Behind each suction slot of a pool cleaner, something must loosen settled dirt and hold it under the slot, which is 150 mm long. The cleaner's floor is 2.5 mm thick, with its underside 10 mm above the pool's floor. It offers three openings, each 12.2 mm along the slot and 2.6 mm across, at the middle and 55 mm to either side. The part has to fold either way over drain covers and tile edges, and may take no more than 1 N of the small thrust. It lives in chlorinated water. We need 60,000 a year, fitted without tools.

Thrust is scarce, so the lip has to be soft: pressed silicone, 0.8 mm thick and 150 mm long like the slot.

It hangs 7.5 mm free below its base and ends 1 mm above a flat floor. It therefore doesn't drag on clean tile, but meets piled dirt and raised edges. Fourteen slits, 1.5 mm wide, split it into fifteen fingers, so that one edge lifts only the fingers it meets. Bending all of them by 5 mm takes 3 × 2.5 MPa × 5.5 mm⁴ × 5 / 7.5³ = 0.5 N, inside the limit.

A base strip 5 mm wide lies against the cleaner's floor and keeps the lip upright. Three tabs, 12 × 2.4 mm, pass the openings, and barbs at both their ends catch above the floor. Tapered tops let them be pushed in by thumb.

The model, in FreeCAD:

```python
"""Scraper."""

import FreeCAD as App
import Part
from FreeCAD import Vector

WALL = 2.5
TRAY_Z = 10
SCRAPER_L = 150
SCRAPER_LIP = 0.8
SCRAPER_TABS = (-55, 0, 55)
SCRAPER_TAB = (2.4, 12)


def about(middle, size):
    return middle - size / 2, middle + size / 2


def block(x, y, z):
    """A block over the spans x, y and z."""
    return Part.makeBox(x[1] - x[0], y[1] - y[0], z[1] - z[0], Vector(x[0], y[0], z[0]))


def across(profile, y):
    """A side profile of (x, z), extruded over the span y."""
    points = [Vector(px, y[0], pz) for px, pz in profile]
    face = Part.Face(Part.makePolygon(points + points[:1]))
    return face.extrude(Vector(0, y[1] - y[0], 0))


def make_scraper():
    half, tab, top = SCRAPER_L / 2, SCRAPER_TAB[1] / 2, TRAY_Z + WALL
    scraper = block(about(0, SCRAPER_LIP), (-half, half), (1, TRAY_Z - 1))
    scraper = scraper.cut([block(about(0, 4), about(y, 1.5), (0, 7)) for y in range(-65, 70, 10)])
    flange = block(about(0, 5), (-half, half), (TRAY_Z - 1.5, TRAY_Z))
    hook = across([(-tab, TRAY_Z - 1), (tab, TRAY_Z - 1), (tab, top), (tab + 0.8, top),
                   (tab - 1, top + 3), (1 - tab, top + 3), (-tab - 0.8, top), (-tab, top)],
                  about(0, SCRAPER_TAB[0]))
    hook = hook.rotated(Vector(0, 0, 0), Vector(0, 0, 1), 90)
    hooks = [hook.translated(Vector(0, y, 0)) for y in SCRAPER_TABS]
    return scraper.multiFuse([flange] + hooks).removeSplitter()


result = make_scraper()
Part.show(result)
```
